Please design the ring that keeps a glass pane in its steel flange on a vacuum chamber's window. There are two per machine, 40 a year.

Take the flange's outer rim face as zero.
- The flange is 48.2 mm across with a pocket of 38.3 mm. It has four M2 threads on a 43 mm circle, for countersunk screws with 3.8 mm heads.
- In the pocket the pane's outer face must be held 1.2 mm below the rim. That squeezes the O-ring beneath it to its right height. A PTFE washer, 32 x 38 x 0.5 mm, lies on the glass.
- Later a split bolt ring with a 31 mm bore presses on your part from outside, with six M6 screws. Its seat is 48.3 mm across and lies 1.5 mm above the rim.

The bolt ring's force must not reach the glass. Before it is fitted, the glazed window is handled and leak tested by itself. In service the chamber's overpressure stays below 50 mbar.

The retainer does two jobs: it sets the pane's height, and it passes the bolt ring's force to the flange. So it is a flat disc with a short nose, turned from 304 stainless with nose, seat and bore in one chucking. That keeps the nose's height true to the seat.

The disc is 48.2 mm across and 1.5 mm thick, and fills the space between rim and bolt ring with solid steel. The nose is 38.2 mm across, so it centres in the pocket. It is 0.7 mm high: with the 0.5 mm washer that makes the 1.2 mm, and the glass feels the O-ring's push but none of the bolt ring's. The 31 mm bore matches the bolt ring's and blocks no view.

Four M2 screws are enough to hold the pane on the bench. In service, 50 mbar on the pane is only 0.005 x π x 19² = 6 N. Their countersinks are 4 mm wide, which puts the heads 0.1 mm below the face, so the bolt ring cannot land on them.

CAD program (CadQuery, mm):

```python
"""Pane retainer."""

import cadquery as cq

CLEAR = {2: 2.4, 3: 3.4, 4: 4.5, 5: 5.5, 6: 6.6, 8: 9}
M2_SUNK_HEAD = 3.8
CF_RECESS = 48.3
SLIP_FIT = 0.1
BOLT_RING_BORE = 31
INSERT_D = CF_RECESS - SLIP_FIT
PANE_D = 38
PANE_PLAY = 0.3
BEZEL_T = 1.5
BEZEL_NOSE = 0.7
BEZEL_PCD = 43
BEZEL_SINK = 0.1


def make_pane_retainer():  # it seats on the flange's rim, so that the bolt ring's force passes by the glass
    nose = (
        cq.Workplane("XY")
        .circle((PANE_D + PANE_PLAY - SLIP_FIT) / 2)
        .circle(BOLT_RING_BORE / 2)
        .extrude(-BEZEL_NOSE)
    )
    return (
        cq.Workplane("XY")
        .circle(INSERT_D / 2)
        .circle(BOLT_RING_BORE / 2)
        .extrude(BEZEL_T)
        .union(nose)
        .faces(">Z")
        .workplane(origin=(0, 0, BEZEL_T))
        .polarArray(BEZEL_PCD / 2, 45, 360, 4)
        .cskHole(CLEAR[2], M2_SUNK_HEAD + 2 * BEZEL_SINK, 90)
    )


result = make_pane_retainer()
```
